- Cross bar of a wheelchair's seat frame; two of them carry an equipment deck and its payload.
- Datum: middle of the bar, level with the tops of the rails; y across, z up.
- It lies across two 22 mm steel rails with axes at y ±222.
- The deck's underside is at z 35. Its two M6 screws come down at y ±180, into round threaded inserts of 12 mm diameter, which are welded into the bar and dressed flush.
- At each end a 4 mm lug for the side panel closes the bar; the lugs' outer faces are at y ±237.
- Worst load: 1,000 N down at the middle, shock included.
- Indoor use, painted with the frame.
- 20 a year.

The gap between rails and deck is 35 mm, so a 35 × 35 × 2 mm box section fills it without packing and gives the deck a flat seat. A round tube would need saddles.

With 1,000 N in the middle of the 444 mm span, the bending moment is 111 N m. With its rounded corners the section has 2,630 mm³, so it sees 42 MPa. Mild steel is ample and welds to the rails.

Sawn to 466 mm, the bar runs over both rails and ends just where the lugs begin, so they cap it. The only other work is two 12.1 mm holes for the threaded inserts. They go through the top wall alone; the lower wall stays whole on its tension side, and the holes lie near the rails, where bending is small.

CAD program (CadQuery, mm):

```python
"""Seat bar. The origin is the middle of its section, 17.5 mm above the brief's datum."""

import cadquery as cq

CROSS_HOLE = 12.1
FRAME_Y = 222  # the rails' axes lie this far to each side
BEAM_W = 30
BOX_WALL = 2
BOX_R = 3
BEAM_OUT = FRAME_Y + BEAM_W / 2
LUG_PLATE_T = 4
BAR, BAR_X = 35, (58, 381)
DECK_SCREWS = [(x, y) for x in BAR_X for y in (-180, 180)]


def rounded_bar(w, h, length, r):
    return cq.Workplane("XY").box(w, length, h).edges("|Y").fillet(r)


BAR_HALF = BEAM_OUT - LUG_PLATE_T

inside = BAR - 2 * BOX_WALL
piece = rounded_bar(BAR, BAR, 2 * BAR_HALF, BOX_R).cut(
    rounded_bar(inside, inside, 2 * BAR_HALF, BOX_R - BOX_WALL)
)

result = (
    piece.faces(">Z")
    .workplane(origin=(0, 0, BAR / 2))
    .pushPoints([(0, y) for x, y in DECK_SCREWS if x == BAR_X[0]])
    .hole(CROSS_HOLE, BAR / 2)
)
```
